- Stiffens the open lip of a tipping hopper, over which every load leaves.
- Datum: the hopper's middle plane, at the lip.
- A 1 mm steel floor sheet ends here. Its edge is straight, 822 mm wide, and is welded to this part along its length.
- Two struts come up from below, centred 260 mm each side of the datum. Two more ribs under the sheet arrive at 120 mm each side. All are 25 mm wide.
- Worst load: the hopper fully tipped with all 150 kg at the lip. Each strut then pushes with 1.34 kN, and the sheet and load answer it evenly along the lip.
- Wet, abrasive soil; outdoors.
- 60 a year.

I treat the lip as a beam on the two struts and ignore the inner ribs. The load is 2 × 1,340 / 822 = 3.3 N/mm. Between the struts, 520 mm apart, it bends the beam by about 73 Nm, after taking off what the 151 mm overhangs relieve.

A 25 × 25 × 1.5 square tube in S235 has a section modulus of about 1,000 mm³. The stress is 73 MPa, under a third of yield, so there is no call for a thicker wall. Twenty-five millimetres also matches the struts, whose side walls then stand on the tube's flat, 20.5 mm wide. Their upper and lower walls meet its rounded edges, where the weld has to fill the gap.

The tube is sawn square at both ends to 822 mm, the width of the sheet, so the seam runs from end to end. It needs no holes, and is coated together with the welded hopper. Open ends would let wet soil in to rust the bore, which the coat hardly reaches. So a ribbed plug for 25 × 1.5 square tube closes each end, pressed in after coating and bedded in sealant. The plugs' heads stand 3 mm proud, which makes the lip 828 mm long over them.

The model, in build123d:

```python
"""Lip tube. x runs along it from one sawn end, so the hopper's middle plane lies at x = LIP_Y, 411 mm; y = z = 0 is the tube's own axis.
A ribbed plug, which isn't drawn, closes each end after coating."""

import math
from build123d import *

def tan(degrees):
    return math.tan(math.radians(degrees))


PAN_Z = 940
PAN_Y = 272.5
LIP_Z = 1212
SIDE_LEAN = 27
RIB, RIB_WALL = 25, 1.5
LIP_Y = PAN_Y + (LIP_Z - PAN_Z) * tan(SIDE_LEAN)


def tube_section(width, height, wall, x):
    with BuildSketch(Plane.YZ.offset(x)) as sketch:
        RectangleRounded(width, height, 1.5 * wall)
        RectangleRounded(width - 2 * wall, height - 2 * wall, 0.5 * wall, mode=Mode.SUBTRACT)
    return sketch.sketch


width = RIB
height = RIB
wall = RIB_WALL
length = 2 * LIP_Y
start = (0, 0)
end = (0, 0)

with BuildPart() as tube:
    extrude(tube_section(width, height, wall, -50), length + 100, dir=(1, 0, 0))
    for x, (mitre, bevel), keep in ((0, start, Keep.TOP), (length, end, Keep.BOTTOM)):
        split(bisect_by=Plane((x, 0, 0), z_dir=(1, -tan(mitre), -tan(bevel))), keep=keep)

result = tube.part
```
